On each flank of a camera drone a bracket holds two landing struts between two frame plates whose inner faces are 22 mm apart; 200 are needed a year, and one design must serve both flanks. Measure from the point midway between the plates and between the struts. The struts are 14 mm carbon tubes that cross this level 28 mm ahead and behind, lean 25 degrees with their feet outward, and end 6.6 mm above it along their own axes. Both plates have 3.4 mm holes 16.5 mm fore and aft and 9.5 mm to either side, and the lower one is open around the struts. An M3 canopy screw comes down 34.5 mm ahead and 9 mm outboard. A hard landing pushes each foot up with 80 N, 169 mm outboard and 362 mm below. Struts must be replaceable.

The landing load bends each strut with about 13 N m at the bracket, so I mill it from aluminium 6061 and use the full 22 mm height. The leaning sockets grip 18.7 mm of tube and end in a shoulder that sets the strut's height, with an 11 mm hole through it. Glue would make a broken strut hard to change; instead each socket is slit 1.2 mm wide and closed by an M3 screw 43 mm from the middle.

Material stays around the struts and screws: two lobes 29 mm wide, joined by a 3 mm web. The frame screws enter threads 9 mm deep from above and below. A canopy thread at both ends lets the same bracket turn round for the other flank. The weak spot is the outer wall at the socket's mouth, about 1.6 mm before the lead-in, which needs a drop test.

The model, in CadQuery:

```python
"""Leg bracket."""

import math
import cadquery as cq

M3 = 3
M3_CLEAR = 3.4
M3_CORE = 2.5
M3_TAPPED = 9  # thread depth for the frame and canopy screws
ARM_Z = 378
DECK_GAP = 22
POCKET_R = 4.5
LEAD_IN = 0.5
SPLAY = 25
STRUT_X = 28
STRUT_D = 14
STRUT_L = 398
SLEEVE_D = 32
SKID_Z = SLEEVE_D / 2
TEE_FLOOR = 8
LOBE_X, LOBE_W, LOBE_R, WEB_T = (12.5, 39), 29, 3.5, 3
EAR_END, EAR_W, PINCH_X, PINCH_SEAT_D, SLIT, SOCKET_PLAY = 47, 11, 43, 6.2, 1.2, 0.05
SOCKET_END = TEE_FLOOR + STRUT_L - (ARM_Z - SKID_Z) / math.cos(math.radians(SPLAY))  # the shoulder that a strut stands against, from the bracket's middle
SOCKET_DRAIN = 11  # the hole through that shoulder
BRACKET_SCREWS = [(x, y) for x in (-16.5, 16.5) for y in (-9.5, 9.5)]
BRACKET_CANOPY = (34.5, 9)


def rod(d, z0, z1):
    return cq.Workplane("XY", origin=(0, 0, z0)).circle(d / 2).extrude(z1 - z0)


def bracket_block():
    lobes = cq.Workplane("XY").rarray(sum(LOBE_X), 1, 2, 1).box(LOBE_X[1] - LOBE_X[0], LOBE_W, DECK_GAP)
    ears = cq.Workplane("XY").rarray(LOBE_X[1] + EAR_END, 1, 2, 1).box(EAR_END - LOBE_X[1], EAR_W, DECK_GAP)
    return (
        cq.Workplane("XY")
        .box(2 * LOBE_X[1], WEB_T, DECK_GAP)
        .union(lobes)
        .union(ears)
        .edges("|Z")
        .filter(lambda e: abs(e.Center().y) > LOBE_W / 2 - 0.1)
        .fillet(LOBE_R)
        .edges("|Z")
        .filter(lambda e: abs(e.Center().y) < EAR_W / 2 + 0.1 and abs(e.Center().x) < LOBE_X[1] + 0.1)
        .fillet(POCKET_R)
    )


def socket_lead_in():
    """The flared mouth of a strut's socket in the bracket's underside."""
    r = (STRUT_D + SOCKET_PLAY) / 2
    r_long = r / math.cos(math.radians(SPLAY))
    y = -DECK_GAP / 2 * math.tan(math.radians(SPLAY))
    return (
        cq.Workplane("XY", origin=(0, y, -DECK_GAP / 2))
        .ellipse(r + LEAD_IN, r_long + LEAD_IN)
        .workplane(offset=3 * LEAD_IN)
        .ellipse(r - 2 * LEAD_IN, r_long - 2 * LEAD_IN)
        .loft()
    )


bracket = bracket_block()

# strut sockets
lead_in = socket_lead_in()
socket = rod(STRUT_D + SOCKET_PLAY, -DECK_GAP, SOCKET_END).rotate((0, 0, 0), (1, 0, 0), -SPLAY)
drain = rod(SOCKET_DRAIN, 0, DECK_GAP).rotate((0, 0, 0), (1, 0, 0), -SPLAY)
for x in (-STRUT_X, STRUT_X):
    for tool in (lead_in, socket, drain):
        bracket = bracket.cut(tool.translate((x, 0, 0)))

# clamp slits
bracket = bracket.cut(
    cq.Workplane("XY").rarray(STRUT_X + EAR_END, 1, 2, 1).box(EAR_END - STRUT_X, SLIT, DECK_GAP)
)

# M3 holes through the block, tapped from above and below, and the canopy screws
bracket = (
    bracket.faces(">Z")
    .workplane(origin=(0, 0, 0))
    .pushPoints(BRACKET_SCREWS)
    .cboreHole(M3_CORE, M3, M3_TAPPED)
    .faces("<Z")
    .workplane(origin=(0, 0, 0))
    .pushPoints(BRACKET_SCREWS)
    .circle(M3 / 2)
    .cutBlind(-M3_TAPPED)
    .faces(">Z")
    .workplane(origin=(0, 0, 0))
    .pushPoints([(side * BRACKET_CANOPY[0], -BRACKET_CANOPY[1]) for side in (1, -1)])
    .cboreHole(M3_CORE, M3, M3_TAPPED, depth=M3_TAPPED + 2)
)

# pinch screws: clearance and head seat on the -y side, thread on the +y side
pinch = [(PINCH_X, 0), (-PINCH_X, 0)]
bracket = (
    bracket.cut(cq.Workplane("XZ").pushPoints(pinch).circle(M3_CLEAR / 2).extrude(LOBE_W))
    .cut(cq.Workplane("XZ").pushPoints(pinch).circle(M3 / 2).extrude(-LOBE_W))
    .cut(
        cq.Workplane("XZ")
        .workplane(offset=EAR_W / 2)
        .pushPoints(pinch)
        .circle(PINCH_SEAT_D / 2)
        .extrude(LOBE_W - EAR_W / 2)
    )
)

result = bracket
```
